- Keeps a travel motor dry, 3 m under water. Two per robot, 3,000 a year.
- Datum: motor axis and motor face (0); the motor lies on the negative side.
- Motor: 36 mm across, 69 mm long, with terminals 3 mm beyond. It hangs on a metal flange, not on this part.
- Flange: spigot 39.9 mm across, from 0 to 6.5, with an O-ring of 37 × 2 mm in a groove 36.9 mm across. Its 59 mm rim starts at 6.5 and has three 3.9 mm holes at radius 25.5, 120° apart. Screws of 3.5 mm come through it from outside and must find their thread here.
- Cable: leaves along the axis through an M12 gland with 8 mm of thread, a 3 mm nut inside and a sealing washer outside, 16 mm across and 1.2 mm thick when squeezed.
- A barrel nearby leaves a radius of 27 mm at −83.
- Water pressure 0.3 bar, 0 to 40 °C.

A cup with one open end has the fewest places to leak: the mouth's O-ring and the gland. It is moulded in ASA with both seats in one piece.

The bore is 40 mm at the mouth, which squeezes the 2 mm O-ring by about a fifth. A lead-in at the edge saves the ring from being cut. Further in, the bore tapers for the mould, and still clears the motor's end by about 1 mm.

At 0.3 bar the 2.6 mm wall carries only about 0.25 MPa, so moulding sets its thickness and not the depth.

The inner end lies at −78.5. That leaves 2.7 mm between the end of the gland's thread and the motor's terminals, which is tight for the leads. The end wall is 3 mm thick and flat outside round its 12.2 mm hole, so the sealing washer lies fully on it.

Three bosses at the mouth, 13 mm long with 2.8 mm cored holes, take the screws outside the O-ring.

The model, in CadQuery:

```python
"""Drive case."""

import cadquery as cq

WALL = 3
DRAFT = 1
PILOT_D = 2.8  # cored hole for a 3.5 tapping screw
BOSS_D = 7.6
SPIGOT_D = 40
SPIGOT_L = 6.5
CASE_L, CASE_SCREW_R, CASE_SCREWS = 88, 25.5, (90, 210, 330)

r, end = SPIGOT_D / 2, SPIGOT_L - CASE_L

case = (
    cq.Workplane("XZ")
    .polyline([
        (r + 2.6, SPIGOT_L), (r + 1.4, end), (0, end), (0, end + WALL),
        (r - 1.2, end + WALL), (r, -0.5), (r + 0.06, SPIGOT_L - 0.8), (r + 0.5, SPIGOT_L),
    ])
    .close()
    .revolve(360, (0, 0, 0), (0, 1, 0))
)
case = case.edges(cq.selectors.NearestToPointSelector((0, 0, end + WALL))).fillet(1)
case = case.faces("<Z").edges().fillet(3)

bosses = (
    cq.Workplane("XY", origin=(0, 0, SPIGOT_L))
    .polarArray((r + 4.6 + CASE_SCREW_R) / 2, CASE_SCREWS[0], 360, len(CASE_SCREWS))
    .slot2D(CASE_SCREW_R - (r + 4.6) + BOSS_D, BOSS_D)
    .extrude(-13, taper=DRAFT)
)

# A cored hole for a tapping screw.
pilots = (
    cq.Workplane("XY", origin=(0, 0, SPIGOT_L))
    .polarArray(CASE_SCREW_R, CASE_SCREWS[0], 360, len(CASE_SCREWS))
    .circle(PILOT_D / 2)
    .extrude(-14, taper=0.5)
)

gland = cq.Workplane("XY", origin=(0, 0, end - 1)).circle(12.2 / 2).extrude(WALL + 2)  # M12 gland

result = case.union(bosses).cut(pilots).cut(gland)
```
